We need a lid for the service window in the floor plate of an indoor reception robot. Technicians open it from below, perhaps once a year, to change the laser scanner. The rest of the time it keeps dust and grit out.

The window is 124 mm wide and 92 mm long with 12 mm corners, in a 5 mm steel plate whose underside is 70 mm above the floor. Four M4 threads are ready in that plate, 90 mm apart across and 106 mm apart lengthwise, centred on the window. Four tool holes start 61.5 mm ahead of the window's centre and must stay open. Castor wheels turn below, so lid and screw heads together must stay within 10 mm of the plate.

It carries nothing but its own weight. 600 a year.

The lid has no load to carry, so it only has to cover the window, reach the screws and stay flat. A plain plate of 1.5 mm aluminium 5052 does that; laser cutting gives outline and holes in one pass with no tool to pay for, and tumbling takes off the sharp edges.

It measures 134 × 120 mm. That overlaps the window by 5 mm at each side and by 14 mm at front and back, where the screws are. The front edge lies 60 mm from the window's centre, 1.5 mm short of the tool holes.

The four holes are 4.5 mm, which gives the M4 screws 0.25 mm of play all round, and 4.75 mm of metal remains between each hole and the edge. The corners have the window's own 12 mm radius. With 4 mm cap heads the lid hangs 5.5 mm below the plate, inside the 10 mm allowed.

The model, in CadQuery:

```python
"""Belly cover. The origin is on the floor under the middle of the robot, Z points up and the front is toward -Y; the window's centre lies at Y = -123, the plate's underside at Z = 70."""

import cadquery as cq


def grid(w, h, x=0, y=0):
    return [(x + i * w / 2, y + j * h / 2) for j in (-1, 1) for i in (-1, 1)]


CLEAR = {3: 3.4, 4: 4.5, 5: 5.5, 6: 6.6, 8: 9}  # clearance holes
THIN = 1.5
CHASSIS_Z = 70
BELLY_Y, BELLY_W, BELLY_L = -123, 124, 92
BELLY_SCREWS = grid(90, BELLY_L + 14, 0, BELLY_Y)

cover = (
    cq.Workplane("XY", origin=(0, 0, CHASSIS_Z))
    .moveTo(0, BELLY_Y)
    .rect(BELLY_W + 10, BELLY_L + 28)
    .extrude(-THIN)
    .edges("|Z")
    .fillet(12)
    .pushPoints(BELLY_SCREWS)
    .hole(CLEAR[4])
)

result = cover
```
